A wrist cord is tightened with a small sliding lock: a barrel, a spring and this part, which is the button. Datum: the middle of the cords' path through the barrel, with the barrel's mouth upward.

Two cords, each 2.8 mm thick, cross the barrel side by side through an eye 6 mm wide, open from 3.8 mm below the datum to 1 mm above it. The barrel's bore is 8.8 mm across at its floor, 4 mm below the datum, and 9 mm at its mouth, 5.5 mm above. Under the floor sits a spring, 5 mm across, that pushes this part up with about 5 N.

Released, the lock must grip both cords. Pressed with a thumb, it must let them run freely. Until the cords are threaded, the part mustn't jump out of the barrel. It gets wet and sandy. 30,000 a year.

The plunger grips by moving its own eye out of line with the barrel's. At rest the lower edge of its eye lies 1 mm below the datum and the barrel's upper edge 1 mm above. That leaves 2 mm for cords of 2.8 mm, so the spring pinches them. Pressed by 1.5 mm, until its foot meets the floor, it leaves 3.5 mm and the cords run.

It is moulded in acetal, which slides well when wet and springs back. The body is 8.5 mm across, loose enough in the bore for some grit, and 10.8 mm long. It stands 2.8 mm out of the barrel, so it is still proud when pressed. The eye is 6 mm wide, with rounded corners that spare the cords.

Two ramped barbs stand out 0.6 mm near the foot. They snap into the barrel's eye and stop the plunger from jumping out. Their hold is slight, which I accept, because once threaded the cords keep it in. Two mould halves meet in the eye, with no slides.

CAD program (CadQuery, mm):

```python
"""Lock plunger."""

import cadquery as cq

LOCK_D = 12
LOCK_MOUTH = 5.5
PLUNGER_D = 8.5
PLUNGER_TOP = 8.3
PLUNGER_FOOT = -2.5
EYE_W, EYE_R, PINCH, BARB, BARB_W = 6, 1.2, 2, 0.6, 2.5  # the cords are squeezed to the pinch


def both_sides(corners):
    return corners + [(-x, y) for x, y in reversed(corners)]


radius, sill = PLUNGER_D / 2, -PINCH / 2

plunger = (
    cq.Workplane("XZ")
    .polyline([(0, PLUNGER_FOOT), (radius, PLUNGER_FOOT), (radius, PLUNGER_TOP - 0.1), (0, PLUNGER_TOP)])
    .close()
    .revolve(360, (0, 0, 0), (0, 1, 0))
)
plunger = plunger.edges("%CIRCLE").edges("<Z").fillet(0.3)
plunger = plunger.edges("%CIRCLE").edges(">Z").fillet(0.6)

eye = (
    cq.Workplane("XY", origin=(0, 0, sill))
    .box(2 * LOCK_D, EYE_W, LOCK_MOUTH - sill - 0.3, centered=(True, True, False))
    .edges("|X")
    .fillet(EYE_R)
)

# two barbs ride in the barrel's eyes
barbs = (
    cq.Workplane("XZ")
    .polyline(both_sides([(radius - 0.4, PLUNGER_FOOT + 0.1), (radius + BARB, sill - 0.3), (radius + BARB, sill)]))
    .close()
    .extrude(BARB_W / 2, both=True)
)

result = plunger.cut(eye).union(barbs)
```
